This is the foot of a small classroom robot arm. It holds the turning drive, carries the turntable and takes the control board behind it. Heights count from the table, x rearward from the turning axis.

- Turntable: a 48 mm disc, underside at 31.6 mm. It turns under 7 N and a tilting moment of 0.10 N m.
- Drive, shaft up on the axis: case 22.8 × 12.2 mm, its middle at x = −5.5, reaching 18.5 mm below the flange. Flange 32 mm long, underside at 19.6 mm, holes 28 mm apart.
- The drive's lead leaves rearward; its plug is 7.6 × 2.5 mm.
- Board: 76 × 50 mm, front edge at x = 31.5, holes at x = 39.5 and 95, y = ±21.3. Pins stand 1.4 mm out below.
- Footprint at most 170 × 85 mm. It stands loose or is screwed to a bench with 3 mm screws.
- Indoors, up to 40 °C. 400 a year.

The turntable's tilt has to go into the foot, not into the drive's shaft. So the drum has a stepped bore: 48.6 mm wide above, for 0.3 mm of radial play, and 41 mm below, which leaves a seat about 3 mm wide under the disc's rim.

400 a year doesn't pay for a mould, so it is printed in PLA, plate down, with the bore and the drive's pocket upright.

The pocket is 24 × 12.5 mm; the extra length lets the lead pass beside the case. Two 1.6 mm pilots take the flange's screws. The flange reaches 21.5 mm forward of the axis, past the lower bore's radius of 20.5 mm, so its room notches the step at the front. A tunnel 7 mm wide and at least 9.5 mm high lets the plug out on edge.

The plate is 154 × 85 × 4.6 mm, with the tail as a counterweight. Its tray has a 2 mm floor, and four bosses hold the board 3 mm above that, clear of the pins. Four 3.2 mm holes take the bench screws.

The tail helps less at the side, where its weight acts only 42 mm from the plate's edge. So the plate takes the full width allowed, and two bars of bright steel, 50 × 10 × 6 mm, deburred, 47 g together, are glued into seats beside the tray. With a plate 76 mm wide and no bars, a loose foot would bear a 30 g load in the gripper at the full reach of 183 mm straight ahead, but only to 155 mm at the side, where 16 g would tip it at full reach. That is 14 g × 146 mm = 2040 g mm short. The bars give 47 g × 42 mm = 1970 g mm, and the edge, 4.6 mm further out under about 220 g of arm and load, gives another 1010. So the loose foot bears the 30 g at full reach at the side too, with some 6 g to spare. That holds at rest and in slow moves; for quick ones it must be screwed to the bench.

The part in CadQuery (millimetres):

```python
"""Base."""

import math
import cadquery as cq

SERVO_L, SERVO_W, SERVO_DEPTH, SERVO_MID = 22.8, 12.2, 18.5, 5.5
FLANGE_L = 32
FLANGE_PITCH = 28
FLANGE_HOLES = [(SERVO_MID + s * FLANGE_PITCH / 2, 0) for s in (-1, 1)]
POCKET_PLAY = 0.3
RUN_PLAY = 0.3
LEAD_IN = 0.5
POCKET_DEPTH = SERVO_DEPTH + 0.1  # leaves 0.1 under the case, so that the flange seats
PILOT = 1.6
PLATE_R, PLATE_T, PLATE_BEVEL, TAIL_X = 42.5, 4.6, 2.3, 112
PLATE_CORNER = 3.5
DRUM_D, DRUM_TOP, DRUM_FILLET = 52.5, 37, 2.7
STEP_Z, WELL_D, WELL_Z = 31.6, 41, 19.6
TUNNEL_W, SERVO_SCREW_L = 7, 8
TRAY_FLOOR, BOSS_D, BOSS_TOP, BOSS_PILOT = 2, 6, 5, 1.8
MOUNT_D, MOUNT_HOLES = 3.2, [(x, y) for x in (36, 100) for y in (-31, 31)]  # for 3 mm screws into the bench
BAR_L, BAR_W, BARS = 50, 10, [(68, y) for y in (-32.5, 32.5)]  # steel bars, 6 high, glued in as ballast
DISC_D = 48
BOARD_X = 31.5
BOARD_L = 76
BOARD_W = 50
BOARD_SCREWS = [(x, y) for x in (8, 63.5) for y in (-21.3, 21.3)]
CORE_D = 1.2


def servo_pocket(seat):
    """The room for a servo below its flange, with a lead-in. The pocket is longer than the servo by the lead."""
    length, width = SERVO_L + CORE_D, SERVO_W + POCKET_PLAY
    room = cq.Workplane(seat).center(SERVO_MID, 0).rect(length, width).extrude(-POCKET_DEPTH)
    lead_in = (
        cq.Workplane(seat)
        .center(SERVO_MID, 0)
        .rect(length + 0.6, width + 0.6)
        .workplane(offset=-0.3)
        .rect(length, width)
        .loft()
    )
    return room.union(lead_in)


YAW_SEAT = cq.Plane(origin=(0, 0, WELL_Z), xDir=(-1, 0, 0), normal=(0, 0, 1))

pocket = servo_pocket(YAW_SEAT)
base = (
    cq.Workplane("XY")
    .moveTo(0, PLATE_R)
    .threePointArc((-PLATE_R, 0), (0, -PLATE_R))
    .lineTo(TAIL_X - PLATE_CORNER, -PLATE_R)
    .tangentArcPoint((PLATE_CORNER, PLATE_CORNER))
    .lineTo(TAIL_X, PLATE_R - PLATE_CORNER)
    .tangentArcPoint((-PLATE_CORNER, PLATE_CORNER))
    .close()
    .extrude(PLATE_T, taper=math.degrees(math.atan(PLATE_BEVEL / PLATE_T)))
)
base = base.faces(">Z").edges().fillet(1.5)
base = base.faces("<Z").edges().chamfer(LEAD_IN)
base = base.union(cq.Workplane("XY").circle(DRUM_D / 2).extrude(DRUM_TOP))
base = (
    base.edges("%CIRCLE")
    .filter(lambda e: abs(e.radius() - DRUM_D / 2) < 0.01 and abs(e.Center().z - PLATE_T) < 0.01)
    .fillet(DRUM_FILLET)
)

# Stepped bore: the turntable runs in the upper part, on the step
base = base.cut(cq.Workplane("XY", origin=(0, 0, STEP_Z)).circle(DISC_D / 2 + RUN_PLAY).extrude(DRUM_TOP))
base = base.faces(">Z").edges().chamfer(0.4)
base = base.cut(cq.Workplane("XY", origin=(0, 0, WELL_Z)).circle(WELL_D / 2).extrude(DRUM_TOP))

# Yaw servo: pocket, room for the flange, pilots
base = (
    base.cut(pocket)
    .cut(cq.Workplane(YAW_SEAT).center(SERVO_MID, 0).rect(FLANGE_L + 1.6, SERVO_W + 1).extrude(DRUM_TOP))
    .cut(cq.Workplane(YAW_SEAT).pushPoints(FLANGE_HOLES).circle(PILOT / 2).extrude(-(SERVO_SCREW_L - 1)))
)

# Tunnel for its lead, rising to the tail
tunnel_start, tunnel_end = SERVO_L / 2 - SERVO_MID, DRUM_D / 2 + DRUM_FILLET
tunnel = (
    cq.Workplane("YZ", origin=(tunnel_start, 0, 7))
    .slot2D(9.5, TUNNEL_W, 90)
    .workplane(offset=tunnel_end - tunnel_start)
    .center(0, 7)
    .slot2D(17, TUNNEL_W, 90)
    .loft()
)
base = base.cut(tunnel)

# Tray under the board, with its four bosses
tray = cq.Workplane("XY", origin=(BOARD_X, 0, TRAY_FLOOR))
base = (
    base.cut(tray.center(BOARD_L / 2 - 0.5, 0).rect(BOARD_L, BOARD_W + 1.5).extrude(PLATE_T))
    .union(
        cq.Workplane("XY", origin=(BOARD_X, 0, TRAY_FLOOR))
        .pushPoints(BOARD_SCREWS)
        .circle(BOSS_D / 2)
        .extrude(BOSS_TOP - TRAY_FLOOR)
    )
    .cut(
        cq.Workplane("XY", origin=(BOARD_X, 0, TRAY_FLOOR))
        .pushPoints(BOARD_SCREWS)
        .circle(BOSS_PILOT / 2)
        .extrude(BOSS_TOP, both=True)
    )
)

# Seats for the steel bars, which keep a loose foot from tipping at the side
base = base.cut(
    cq.Workplane("XY", origin=(0, 0, TRAY_FLOOR))
    .pushPoints(BARS)
    .rect(BAR_L + 1, BAR_W + POCKET_PLAY)
    .extrude(PLATE_T)
)
base = base.cut(cq.Workplane("XY").pushPoints(MOUNT_HOLES).circle(MOUNT_D / 2).extrude(2 * PLATE_T, both=True))

result = base
```
